**Job:** the turning nozzle of a pool cleaner's water jet. The owner turns it by hand to steer. It keeps fingers off the propeller and carries the outlet's flap.

**Datum:** jet axis, z outward from the face that meets a sponge ring.

- The sponge ring, 62 × 65 mm, must be held at 1.8 mm.
- A fixed collar inside has a 62.6 mm bore and ends at z -8.2. The cover must hold behind it and come out for service.
- Propeller: 56 mm across, up to z 3.4. Its nut and shaft end at z 10.8.
- Two fixed stops, up to z 8.8 and 35 to 42 mm from the axis, must limit the turn to 40° each way. They suit a part 32 mm wide at the bottom.
- Flap: a 65 mm disc that closes at z 16. Its 3 mm pin lies 32.3 mm below the axis at z 27; its knuckles span 25.4 mm. At 60° open its tail must stop on this part, at z 22.3 and 35 to 36.5 mm below the axis.
- A speed slider, 6 mm wide, runs on the pin between the knuckles. It needs a straight edge to hook over, at z 22.3 and 34.5 mm below the axis, so that it can't turn.
- Openings 8 mm at most.
- 3 N of thrust; chlorinated water.

40,000 a year.

Polypropylene is chosen because it stands pool water and lets snap fingers bend without cracking.

A 62 mm spigot turns in the collar with 0.6 mm on the diameter. Only four fingers reach past it. Their barbs overlap the collar by 0.8 mm, and at 1.7 mm thick and about 8.2 mm long they strain 1.5 × 1.7 × 0.8 / 8.2² = 3%. Sloped barbs let go when levered.

The bore tapers slightly from 58.6 mm and leaves at least 1.1 mm round the propeller's tips. Over the shaft's end stands the guard: a hollow hub, two rings and four spokes, with radial gaps of 6.1 to 6.5 mm at their narrowest sections.

The outer rim is the flap's seat. Below it, a shelf 32 mm wide carries two lugs, which hold the flap's pin outside its knuckles. Its outer edge, at z 22.3, stops the open flap's tail and keeps the speed slider from turning. The shelf's edges also meet the fixed stops, so the 40° limit needs no extra feature. A pointer on top shows the setting.

Side cores form the fingers and the pin's holes.

The model, in FreeCAD:

```python
"""Outlet cover."""

import math
import FreeCAD as App
import Part
from FreeCAD import Vector

DRAFT = 0.7
PLAY = 0.3  # running fit between mouldings
PRESS = 0.04  # interference of a pin in its moulded hole
LINER_X = 95.5
LINER_FLOOR = 3
COVER_X = LINER_X + LINER_FLOOR + 0.2
COVER_D, COVER_L, COVER_BORE, SPIGOT_D, LINER_COLLAR = 68, 16, 58.6, 62, 5  # bore, spigot and collar
SPIGOT_L = COVER_X - LINER_X + LINER_COLLAR
FINGER_YS, FINGER_SLIT, FINGER_TIP, FINGER_BARB = (12, 20), 1.6, 4.6, 1.1
GUARD_Z, GUARD_HUB, GUARD_RINGS, GUARD_SPOKES, GUARD_T = 9.5, 14, (14.3, 22), 4, 1.6  # gaps under 7 keep fingers off the propeller
POINTER_H = 2.2
PIVOT_DOWN, PIVOT_OUT, PIVOT_D, KNUCKLE_R = 32.3, 27, 3, 3.4
LUG_IN, LUG_OUT, SHELF_DOWN, SHELF_T, SHELF_OUT = 13, 16, 37.3, 2.8, 22.3
SIDES = (-1, 1)
ORIGIN, AXIS_X, AXIS_Z = Vector(0, 0, 0), Vector(1, 0, 0), Vector(0, 0, 1)


def outline(points):
    """A polygon on a plane."""
    corners = [Vector(*p) for p in points]
    return Part.Face(Part.makePolygon(corners + corners[:1]))


def section(points):
    """Half a section (radius, height), to revolve about Z."""
    return outline([(r, 0, z) for r, z in points])


def pad(x0, x1, y0, y1, z0, z1, draft=DRAFT):
    """A drafted block: full size at z0, narrower at z1."""
    shrink = (z1 - z0) * math.tan(math.radians(draft))
    (x0, x1), (y0, y1) = sorted((x0, x1)), sorted((y0, y1))
    # a wedge narrows along Y, so it is drawn lying down and stood up
    wedge = Part.makeWedge(x0, z0, -y1, -y1 + shrink, x0 + shrink, x1, z1, -y0, -y0 - shrink, x1 - shrink)
    return wedge.rotated(ORIGIN, AXIS_X, 90)


bore, spigot, barrel = COVER_BORE / 2, SPIGOT_D / 2, COVER_D / 2
catch, tip, (near, far) = -SPIGOT_L, -SPIGOT_L - FINGER_TIP, FINGER_YS
cover = section([(bore, tip), (spigot - 0.3, tip), (spigot + FINGER_BARB, catch - 0.8), (spigot + FINGER_BARB, catch - 0.45), (spigot, catch + 0.2), (spigot, 0), (barrel, 0),
                 (barrel - 0.15, COVER_L - 3.5), (barrel - 0.7, COVER_L - 3), (barrel - 0.8, COVER_L - 0.6), (barrel - 1.4, COVER_L), (bore + 0.7, COVER_L), (bore - 0.2, GUARD_Z)]).revolve(ORIGIN, AXIS_Z, 360)

# the guard: a hub over the shaft's end, two rings and spokes
top, hub, half = COVER_L - PLAY, GUARD_HUB / 2, GUARD_T / 2
spoke = pad(hub - 1, bore + 1.5, -half, half, GUARD_Z, top)
guard = [spoke.rotated(ORIGIN, AXIS_Z, 45 + i * 360 / GUARD_SPOKES) for i in range(GUARD_SPOKES)]
for r in GUARD_RINGS:
    guard.append(section([(r - half, GUARD_Z), (r + half, GUARD_Z), (r + half - 0.1, top), (r - half + 0.1, top)]).revolve(ORIGIN, AXIS_Z, 360))
hub_cap = section([(hub - GUARD_T, GUARD_Z), (hub, GUARD_Z), (hub - 0.1, top), (0, top), (0, top - GUARD_T), (hub - GUARD_T - 0.1, top - GUARD_T)]).revolve(ORIGIN, AXIS_Z, 360)
cover = cover.fuse(hub_cap.fuse(guard).removeSplitter()).removeSplitter()

# only four fingers reach past the spigot; their 60 degree barbs let go when levered
gaps = [pad(-40, 40, y0, y1, tip, catch + 0.3, 0.55) for y0, y1 in ((-40, -far), (-near, near), (far, 40))]
slits = [pad(-40, 40, s * y, s * (y + FINGER_SLIT), tip, -0.5, 0.55) for s in SIDES for y in (near - FINGER_SLIT, far)]
cover = cover.cut(gaps + slits).removeSplitter()

# pointer
inset = 7 * math.tan(math.radians(DRAFT))
lean = 1 / (POINTER_H + 2)  # each flank leans in by 1 over the pointer's length
flank = inset * math.hypot(1, lean)
root_x, end_x = 3 - flank - inset * lean, 2 - flank + inset * lean
lower = [(-3, barrel - 2, 6), (3, barrel - 2, 6), (2, barrel + POINTER_H, 6), (-2, barrel + POINTER_H, 6)]
upper = [(-root_x, barrel - 2 + inset, 13), (root_x, barrel - 2 + inset, 13), (end_x, barrel + POINTER_H - inset, 13), (-end_x, barrel + POINTER_H - inset, 13)]
faces = [outline(lower), outline(upper)] + [outline([lower[i - 1], lower[i], upper[i], upper[i - 1]]) for i in range(4)]
pointer = Part.makeSolid(Part.makeShell(faces))
cover = cover.fuse(pointer).removeSplitter()

# the chin, with two lugs for the flap's pin
shelf = pad(-LUG_OUT, LUG_OUT, -SHELF_DOWN, SHELF_T - SHELF_DOWN, 6, SHELF_OUT, 0.55)
chin = [pad(-1.2, 1.2, 1 - SHELF_DOWN, 1.5 - barrel, 6, COVER_L - 4, 0.55)]
top, low = KNUCKLE_R + 0.4 - PIVOT_DOWN, -SHELF_DOWN
for s in SIDES:
    lug = outline([(s * LUG_IN, y, z) for y, z in ((low, 6), (top, 6), (top - 0.2, PIVOT_OUT + 2), (top - 2, PIVOT_OUT + 3.8), (low + 2.8, PIVOT_OUT + 3.8), (low + 0.3, PIVOT_OUT + 1.2))])
    chin.append(lug.extrude(Vector(s * (LUG_OUT - LUG_IN), 0, 0)).common(pad(s * LUG_IN, s * LUG_OUT, -50, 0, 6, 40, 0.55)))
cover = cover.fuse(shelf.fuse(chin).removeSplitter()).removeSplitter()

pin = Part.makeCylinder((PIVOT_D - PRESS) / 2, 40, Vector(-20, -PIVOT_DOWN, PIVOT_OUT), AXIS_X)
cover = cover.cut(pin).removeSplitter()

result = cover
Part.show(result)
```
